A player locks a tripod's legs by turning a screw with bare fingers. This piece is the handle on that screw.

- The screw is a standard M8 x 25 hexagon bolt. Its head is 13 mm across flats and 5.3 mm high.
- Measured back from the bolt's tip, the tapped boss that it runs in ends at 17.2 mm when the screw is tight. The handle must never touch that boss, or the tip stops pressing.
- Normal torque is 2 N m; a strong hand may reach 3.2 N m. The handle must not slip on the bolt in either direction or pull off it.
- It is used several times a week, with sweaty hands, and needs a bright finish.
- 20,000 handles a year.

The handle is zinc, die-cast round the bolt's head. The hexagon then carries the torque by its shape, and nearly 4 mm of zinc under the head and about 3 mm or more over it hold the bolt endways. No set screw or glue is needed.

The hub is 21 mm across, which leaves at least 2.6 mm of zinc outside the hexagon's corners. Its underside lies 21 mm from the bolt's tip, so 3.8 mm stays open to the boss when the screw is tight.

The wings span 44 mm. At 2 N m each finger pushes with about 2 / 0.044 = 45 N at the tips. They are 5.5 mm thick, with rounded edges for the fingers. The die parts in the plane of the wings, and their narrow sides lean in 3 degrees from the die's pull so that the casting releases. The handle is chrome plated with the thread masked.

CAD program (CadQuery, mm):

```python
"""Lock wing. The hub's underside is at z = 0, and the bolt's tip at z = -21."""

import math

import cadquery as cq

DRAFT = 1.5
M8 = 8
HEX_FLATS = 13
HEX_HEIGHT = 5.3
LOCK_BOLT = 25
WING_SPAN = 44
WING_HEIGHT = 20
WING_T = 5.5
LOCK_HUB_D, LOCK_HUB_H, LOCK_EMBED = 21, 13, 4


def wing():
    tip = WING_SPAN / 2
    outline = (
        cq.Sketch()
        .polygon([(-6, 4), (6, 4), (tip, 10), (tip, WING_HEIGHT - 1.5), (0, WING_HEIGHT - 0.5), (-tip, WING_HEIGHT - 1.5), (-tip, 10), (-6, 4)])
        .vertices("<X or >X")
        .fillet(4)
    )
    blade = (
        cq.Workplane("XZ")
        .placeSketch(outline)
        .extrude(WING_T / 2, taper=2 * DRAFT)
        .faces("<Y")
        .edges()
        .fillet(1.5)
    )
    return blade.mirror("XZ", union=True)


def make_hex_bolt(length):
    shank = cq.Workplane("XY").circle(M8 / 2).extrude(-length).edges("<Z").chamfer(0.6)
    return (
        cq.Workplane("XY")
        .polygon(6, HEX_FLATS / math.cos(math.radians(30)))
        .extrude(HEX_HEIGHT)
        .union(shank)
    )


hub = (
    cq.Sketch()
    .polygon([(0, 0), (M8 / 2, 0), (LOCK_HUB_D / 2, 0.6), (LOCK_HUB_D / 2 - 0.5, LOCK_HUB_H - 1), (0, LOCK_HUB_H), (0, 0)])
    .vertices(">>X[-2]")
    .fillet(3)
)
handle = (
    cq.Workplane("XZ")
    .placeSketch(hub)
    .revolve(360, (0, 0, 0), (0, 1, 0))
    .union(wing())
    .cut(make_hex_bolt(LOCK_BOLT).translate((0, 0, LOCK_EMBED)))  # cast round the bolt's head
)

result = handle
```
